The rim joins a delivery robot's driven hub to its airless tyre. There are four wheels to a robot, so 800 rims a year.

Positions run along the axle from the tyre's middle, outward positive.
- Hub: a hexagon 22 mm across flats from 7 to 17 mm, then 17 mm round to 19.5 mm. A cap of 36 mm diameter is screwed against its end.
- Inboard, a bearing housing of 44 mm diameter reaches to +6 mm; screw heads on its 35 mm circle reach to +8.2 mm.
- Tyre: its core has a 90 mm bore. Two flat rings, 2 mm thick, clamp it from ±20 mm, each with four 2.9 x 9.5 tapping screws on an 82 mm circle.
- Loads: 80 N steady, 5 N m of drive torque, and kerb blows of 310 N at a radius of 79 mm.
- Wet, salted pavements.

With 800 a year and a shape that combines hexagon, web and screw posts, moulding pays in work saved. Glass-filled nylon, PA6-GF30, is stiff, doesn't rust and holds tapping screws.

The 5 mm web lies 14 mm outboard, so the barrel passes over the bearing housing and the tyre runs close above the bearings. The web clears the screw heads by 3.3 mm, and the boss round the hexagon clears them by 0.8 mm. The mould parts through the web, and the barrel tapers away from it to both sides, from 89.2 mm across.

The hexagon starts at 22.4 mm and narrows slightly, so the wheel slides on by hand. A lip 2.5 mm thick in front of it is held between hub and cap. At the web's root 5 N m gives only about 0.7 MPa of shear; the sideways blow is the case to test. Its 310 N at 79 mm make 24.5 N m, which would bend the root of a 3 mm web to about 130 MPa: 3M/(πbt²) × (a² − b²)/(a² + b²), with the web's inner radius b = 15.3, its outer radius a = 41.4 and t = 3 mm. Damp PA6-GF30 breaks at about 100 MPa, so the web is 5 mm thick, from 11.5 to 16.5 mm along the axle; that brings the stress down to about 46 MPa. Fillets of 1.5 mm ease the web into hub and barrel. Four posts merge with the barrel and have 2.3 mm holes, 8.5 mm deep, for 7.5 mm of screw.

The part in FreeCAD (millimetres):

```python
"""Wheel rim."""

import math
import FreeCAD as App
import Part
from FreeCAD import Vector

SIDES = (1, -1)  # outboard, inboard
BEAD_R = 45
RIM_HALF = 20
BEAD_SCREW_R = 41
BEAD_SCREWS = 4
RIM_R = BEAD_R - 0.4
HUB_HEX = 22
HUB_FACE = 17
HUB_END = 19.5
Z_AXIS = Vector(0, 0, 1)


def outline(points):
    """A polygon in the XZ plane; a third number rounds that corner."""
    corners = [Vector(p[0], 0, p[1]) for p in points]
    bends = []  # start, middle and end of each corner
    for i, corner in enumerate(corners):
        if len(points[i]) < 3:
            bends.append((corner, None, corner))
            continue
        radius = points[i][2]
        back = (corners[i - 1] - corner).normalize()
        ahead = (corners[(i + 1) % len(corners)] - corner).normalize()
        half = back.getAngle(ahead) / 2
        start = corner + back * (radius / math.tan(half))
        end = corner + ahead * (radius / math.tan(half))
        middle = corner + (back + ahead).normalize() * (radius / math.sin(half) - radius)
        bends.append((start, middle, end))
    edges = []
    for (start, middle, end), following in zip(bends, bends[1:] + bends[:1]):
        if middle is not None:
            edges.append(Part.Arc(start, middle, end).toShape())
        edges.append(Part.LineSegment(end, following[0]).toShape())
    return Part.Face(Part.Wire(edges))


def hexagon(across_flats, z):
    radius = across_flats / 2 / math.cos(math.radians(30))
    points = [Vector(x, y, z) for x, y in round_pattern(radius, 6)]
    return Part.makePolygon(points + points[:1])


def turned(points):
    """A solid of revolution about z from (radius, z) points."""
    return outline(points).revolve(Vector(0, 0, 0), Z_AXIS, 360)


def round_pattern(radius, count, start=0):
    return [(radius * math.cos(a), radius * math.sin(a)) for a in (math.radians(start + 360 * k / count) for k in range(count))]


BEAD_START = 45
BEAD_HOLES = round_pattern(BEAD_SCREW_R, BEAD_SCREWS, BEAD_START)
RIM_WEB = 14  # middle of the web, and the parting
RIM_FILLET = 1.5  # where the web meets hub and barrel

low, high = RIM_WEB - 2.5, RIM_WEB + 2.5  # a 3 mm web would break in a kerb blow
rim = turned([(0, 9), (15, 9), (15.2, low, RIM_FILLET), (RIM_R - 3.2, low, RIM_FILLET), (RIM_R - 2.6, -RIM_HALF), (RIM_R - 0.4, -RIM_HALF), (RIM_R, RIM_WEB), (RIM_R - 0.1, RIM_HALF),
              (RIM_R - 2.9, RIM_HALF), (RIM_R - 3.1, high, RIM_FILLET), (15.4, high, RIM_FILLET), (15.2, HUB_END), (0, HUB_END)])
boss = turned([(0, -RIM_HALF), (2.8, -RIM_HALF), (3.2, RIM_WEB), (3.1, RIM_HALF), (0, RIM_HALF)])

# turned so that the seams of barrel and bosses are buried in each other
rim = rim.rotated(Vector(0, 0, 0), Z_AXIS, BEAD_START)
bosses = [boss.rotated(Vector(0, 0, 0), Z_AXIS, math.degrees(math.atan2(y, x))).translated(Vector(x, y, 0)) for x, y in BEAD_HOLES]
rim = rim.multiFuse(bosses).removeSplitter()

for side in SIDES:
    for x, y in BEAD_HOLES:
        rim = rim.cut(Part.makeCylinder(2.3 / 2, 8.5, Vector(x, y, side * RIM_HALF), Vector(0, 0, -side)))

draft = (HUB_FACE - 8) * math.tan(math.radians(0.6))
rim = rim.cut(Part.makeLoft([hexagon(HUB_HEX + 0.4, 8), hexagon(HUB_HEX + 0.4 - 2 * draft, HUB_FACE)], True, True))
rim = rim.cut(Part.makeCylinder(17.2 / 2, 3, Vector(0, 0, HUB_FACE)))

result = rim.removeSplitter()
Part.show(result)
```
